Job: end piece on the cord of a badge reel. It stops the cord at the case and carries the badge below.

- Above: the case's neck, 6 mm across with a 0.3 mm rounded edge. The stopper is pulled against it at every return. A metal nose, 2.8 mm across, stands 0.4 mm out of the neck's middle and must not be hit.
- Cord: 0.6 mm, on the neck's axis. It ends in a knot 2 mm across and 2.2 mm long, which should not be seen from the side.
- Below: a wire link, 1.4 mm thick. Its two straight ends come in from opposite sides on one line square to the cord, and stop 0.4 mm apart. They bend away 3 mm from the cord's axis, and the link must swing.
- Load: 20 N between cord and link.
- Length: up to 15 mm.
- Visible, matching a black plastic case; 500,000 a year.

Knot, link and stop face meet in one small visible piece, which suggests a moulding. It is ABS like the case, 10 mm long: a 7 mm ball below a 5.4 mm stem with three ribs. The mould parts along the axis, so the ribs draw and the halves form the cross hole.

The top face butts on the neck. A cup 3.6 mm across and 0.5 mm deep clears the metal nose by 0.1 mm and leaves a ring 0.9 mm wide as the stop.

The cord passes a 1 mm hole, and its knot sits in a 2.6 mm bore that is open from below for tying. The web between cup and knot is 1.5 mm thick. Under 20 N the knot presses on it with 20 / 2.36 = 8.5 MPa.

The link's ends enter a 2.2 mm cross hole through the ball's centre. Its mouths widen to 3.6 mm at the ball's surface, which gives room where the wire bends away.

The model, in FreeCAD:

```python
"""Stopper. Its origin is the ball's centre; the top face, which butts on the neck, lies at Z = 6.5."""

import math

import FreeCAD as App
import Part
from FreeCAD import Vector

PLAY = 0.1
NOSE = 0.4
CORD_HOLE = 1
BALL_D, STOPPER_TOP, STEM_D, VALLEY_R = 7, 6.5, 5.4, 0.15
STOPPER_RIBS = [(6.7, 5.3, 1), (6.7, 3.7, 1), (5.8, 2.5, 0.5)]  # diameter, height, radius
CROSS_HOLE, CROSS_MOUTH = 2.2, 4.4
KNOT_BORE, KNOT_SEAT = 2.6, 4.5
CUP_D, CUP_DEEP = 3.6, NOSE + PLAY  # a cup in its top takes the metal nose of the case's neck


def valley_centre(c1, r1, c2, r2):
    """Centre of the valley's round, outside two circles and touching both."""
    r1, r2 = r1 + VALLEY_R, r2 + VALLEY_R
    span = c2 - c1
    along = (r1**2 - r2**2 + span.Length**2) / (2 * span.Length)
    out = math.sqrt(r1**2 - along**2)
    u = span.normalize()
    return c1 + u * along + Vector(u.z, 0, -u.x) * out


def arc_middle(centre, radius, start, end):
    """Middle of the shorter arc from start to end."""
    return centre + ((start + end) * 0.5 - centre).normalize() * radius


# the ball and the ribs' rounds, from the bottom up
rounds = [(Vector(0, 0, 0), BALL_D / 2)]
for d, height, radius in reversed(STOPPER_RIBS):
    rounds.append((Vector(d / 2 - radius, 0, height), radius))

bottom = Vector(0, 0, -BALL_D / 2)
start = bottom
outline = []
for (c1, r1), (c2, r2) in zip(rounds, rounds[1:]):
    valley = valley_centre(c1, r1, c2, r2)
    low = c1 + (valley - c1).normalize() * r1
    high = c2 + (valley - c2).normalize() * r2
    outline.append(Part.Arc(start, arc_middle(c1, r1, start, low), low).toShape())
    outline.append(Part.Arc(low, arc_middle(valley, VALLEY_R, low, high), high).toShape())
    start = high

# the top rib runs into the stem
centre, radius = rounds[-1]
end = Vector(STEM_D / 2, 0, centre.z + math.sqrt(radius**2 - (STEM_D / 2 - centre.x) ** 2))
outline.append(Part.Arc(start, arc_middle(centre, radius, start, end), end).toShape())
outline += Part.makePolygon(
    [end, Vector(STEM_D / 2, 0, STOPPER_TOP), Vector(0, 0, STOPPER_TOP), bottom]
).Edges
stopper = Part.Face(Part.Wire(outline)).revolve(Vector(0, 0, 0), Vector(0, 0, 1), 360)

stopper = stopper.cut(Part.makeCylinder(CORD_HOLE / 2, STOPPER_TOP))
stopper = stopper.cut(
    Part.makeCylinder(CUP_D / 2, CUP_DEEP, Vector(0, 0, STOPPER_TOP - CUP_DEEP))
)
stopper = stopper.cut(
    Part.makeCylinder(KNOT_BORE / 2, BALL_D + KNOT_SEAT, Vector(0, 0, -BALL_D))
)
stopper = stopper.cut(
    Part.makeCylinder(CROSS_HOLE / 2, 2 * BALL_D, Vector(0, -BALL_D, 0), Vector(0, 1, 0))
)
mouth_deep = CROSS_MOUTH / 2 / math.tan(math.radians(82 / 2))
for side in (-1, 1):
    stopper = stopper.cut(
        Part.makeCone(
            CROSS_MOUTH / 2, 0, mouth_deep, Vector(0, side * BALL_D / 2, 0), Vector(0, -side, 0)
        )
    )

result = stopper
Part.show(result)
```
